Each of an instrument's two swinging arms has a second support behind its column, and this bar is that support. It joins a cross beam, whose end has M5 threads 201.5 and 218.5 mm from the pivot axis and a 4 mm dowel at 210 mm, to an 8 × 16 × 5 mm bearing on the fixed pivot shaft; the load there stays under 25 N. The bars of both arms cross on that shaft within 20 mm of depth, with a 1 mm shim between their bearings, and swing to between 90 and 160° apart. With two arms and two instruments, four are needed a year.

Two bars have to cross in 20 mm, so each is cut down at its root to 9.5 mm, with 1 mm between them. The halving is symmetrical: the same bar serves the second arm turned over, so all four pieces are identical.

It is milled from 6061-T6, 20 mm thick and 20 mm wide, which leaves 2 mm beside the bearing. The seat is 5 mm deep and takes the whole ring. The remaining 4.5 mm form its shoulder, opened to 13.5 mm so that the inner ring and the shaft's parts run free.

The root is slit by 1 mm and pinched with an M3 screw beside the bearing, so the ring sits without play. At the other end, two M5 clearance holes and the dowel hole go right through, as the turned-over bar needs them from the other side.

CAD program (CadQuery, mm):

```python
"""Rear bar. The same for both arms; the second arm's is turned over."""

import cadquery as cq

CLEARANCE = {3: 3.4, 4: 4.5, 5: 5.5, 8: 9}
DOWEL = 4
SLIP = 0.02
BEARING_D = 16
BEARING_W = 5
RING_GAP = 13.5
BAR_W = 20
REAR_T = 20
BAR_TAIL, BAR_L, BAR_CORNER, LAP_L, LAP_GAP, SLIT, PINCH_AT = 17, 225, 4, 28, 1, 1, -12.5
PINCH_UP = 3.5
BEAM_AT = 210
BEAM_SCREWS = [(BEAM_AT - 8.5, 0), (BEAM_AT + 8.5, 0)]


def block(x0, x1, y0, y1, z0, z1):
    return cq.Workplane("XY", origin=(x0, y0, z0)).box(x1 - x0, y1 - y0, z1 - z0, centered=False)


lap = (REAR_T - LAP_GAP) / 2
# Height of a root's pinch screw, beside the bearing.
pinch_height = REAR_T / 2 - (LAP_GAP / 2 + PINCH_UP)

# A bar with its halved, slit root
bar = (
    block(-BAR_TAIL, BAR_L, -BAR_W / 2, BAR_W / 2, 0, REAR_T)
    .edges("|Z and <X")
    .chamfer(BAR_CORNER / 4)
    .cut(block(-BAR_TAIL, LAP_L, -BAR_W / 2, BAR_W / 2, lap, REAR_T))
)

# An H7 seat with a lead-in and a flat shoulder.
bar = (
    bar.copyWorkplane(cq.Workplane("XY", origin=(0, 0, lap)))
    .pushPoints([(0, 0)])
    .cboreHole(RING_GAP, BEARING_D, BEARING_W)
    .edges(cq.selectors.NearestToPointSelector((0, 0, lap)))
    .chamfer(0.3)
    .cut(block(-BAR_TAIL, 0, -SLIT / 2, SLIT / 2, 0, REAR_T))
)

# The pinch screw: clearance before the slit, a thread at its major diameter behind it
bar = (
    bar.copyWorkplane(cq.Workplane("XZ", origin=(0, -BAR_W / 2, 0)))
    .pushPoints([(PINCH_AT, pinch_height)])
    .hole(CLEARANCE[3], (BAR_W - SLIT) / 2)
    .copyWorkplane(cq.Workplane("XZ", origin=(0, SLIT / 2, 0)))
    .pushPoints([(PINCH_AT, pinch_height)])
    .hole(3, (BAR_W - SLIT) / 2)
)

# The beam's screws, and its dowel in an H7 hole with a 0.3 lead-in
bar = (
    bar.copyWorkplane(cq.Workplane("XY", origin=(0, 0, REAR_T)))
    .pushPoints(BEAM_SCREWS)
    .hole(CLEARANCE[5])
    .copyWorkplane(cq.Workplane("XY", origin=(0, 0, REAR_T)))
    .pushPoints([(BEAM_AT, 0)])
    .cskHole(DOWEL + SLIP, DOWEL + SLIP + 2 * 0.3, 90)
)

result = bar
```
